All connections of a pump's mains-fed converter, except its remote control, pass through one wall, which fills an opening from 2.7 to 168.1 mm across and 2.7 to 269.3 mm up, measured from the case's lower left corner, and screws to M3 threads at (10, 256), (147, 256), (50, 35) and (152, 35). It takes a C14 inlet at (26, 78) with a body of 19.6 x 27.1 mm and screws 40 mm apart, a snap-in switch of 28.2 x 21.7 mm at (29, 20), an M12 fuse holder at (66, 20), an M16 socket at (90, 20) and an M25 cable gland at (129, 21). Inside hang a 0.22 kg brake resistor (M3, 40 x 50 mm round (80, 218)) and a 0.14 kg mains filter (M3, 40 x 62 mm round (80, 92)), with an aluminium earth stud at (80, 148); 400 a year, for indoor use.

A flat sheet with many openings suits laser cutting, which needs no tool of its own at 400 a year. The alloy is 5052-H32, to which the aluminium earth stud can be welded from inside, so the stud needs no screw head in front. The outside is powder-coated grey.

The sheet is 2.66 mm thick because its M3 screws are countersunk. The countersink goes 1.66 mm deep and leaves 1 mm of straight hole. In 1.5 mm sheet it would break through.

The panel measures 164.8 x 266.1 mm, 0.3 mm short of its neighbours on every edge, so it drops in after coating. The inlet's opening is 20 x 27.5 mm, 0.2 mm clear all round. The switch has 28.7 x 22 mm. The round holes are 12.7, 16.2 and 25.3 mm, just over their threads. Under the gland 5.4 mm of sheet is left.

CAD program (CadQuery, mm):

```python
"""Front panel, seen from outside. x = 0 lies 350 mm to the right of the case's lower left corner, y = 0 level with it."""

import cadquery as cq

CLEAR = {3: 3.4, 4: 4.5, 5: 5.5, 6: 6.6, 8: 9}
PLATE_T = 7.94
CASE_X0 = -350
CASE_X1 = -174
CASE_H = 272
PANEL_T = 2.66
INNER_X0 = CASE_X0 + PANEL_T
INNER_X1 = CASE_X1 - PLATE_T
INNER_TOP = CASE_H - PANEL_T
SEAM = 0.3  # round the panels that lie between others
FACE_SCREW_X = (-340, -203)
FACE_SCREW_Z = 256
CLEAT_X = (-300, -198)
CLEAT_Z = 35
INLET_AT, SWITCH_AT, FUSE_AT, VALVE_AT, GLAND_AT = (-324, 78), (-321, 20), (-284, 20), (-260, 20), (-221, 21)
RESISTOR_AT, RESISTOR_PITCH, FILTER_AT, FILTER_PITCH = (-270, 218), (40, 50), (-270, 92), (40, 62)


def corners_of(pitch, at=(0, 0)):
    return [(at[0] + i * pitch[0] / 2, at[1] + j * pitch[1] / 2) for j in (1, -1) for i in (-1, 1)]


FRONT_POINTS = [(x, FACE_SCREW_Z) for x in FACE_SCREW_X] + [(x, CLEAT_Z) for x in CLEAT_X]
UNIT_POINTS = corners_of(RESISTOR_PITCH, RESISTOR_AT) + corners_of(FILTER_PITCH, FILTER_AT)
INLET_POINTS = [(INLET_AT[0], INLET_AT[1] + z) for z in (-20, 20)]  # IEC 60320 C14


def panel(x0, x1, y0, y1, screws, t=PANEL_T):
    """A flat panel with its outer face on z = 0."""
    return (
        cq.Workplane("XY")
        .box(x1 - x0, y1 - y0, t, centered=False)
        .translate((x0, y0, -t))
        .faces(">Z")
        .workplane(origin=(0, 0, 0))
        .pushPoints(screws)
        .cskHole(CLEAR[3], 2 * 1.12 * 3, 90)
    )


# IEC 60320 C14
inlet = (
    cq.Workplane("XY")
    .center(*INLET_AT)
    .rect(20, 27.5)
    .extrude(-PANEL_T)
    .edges("|Z")
    .fillet(2)
)

front = (
    panel(INNER_X0 + SEAM, INNER_X1 - SEAM, PANEL_T + SEAM, INNER_TOP - SEAM, FRONT_POINTS + UNIT_POINTS)
    .cut(inlet)
    .faces(">Z")
    .workplane(origin=(0, 0, 0))
    .pushPoints([SWITCH_AT])
    .rect(28.7, 22)
    .cutBlind(-PANEL_T)
)
for points, d in (([FUSE_AT], 12.7), ([VALVE_AT], 16.2), ([GLAND_AT], 25.3), (INLET_POINTS, CLEAR[3])):
    front = front.faces(">Z").workplane(origin=(0, 0, 0)).pushPoints(points).hole(d)

result = front
```
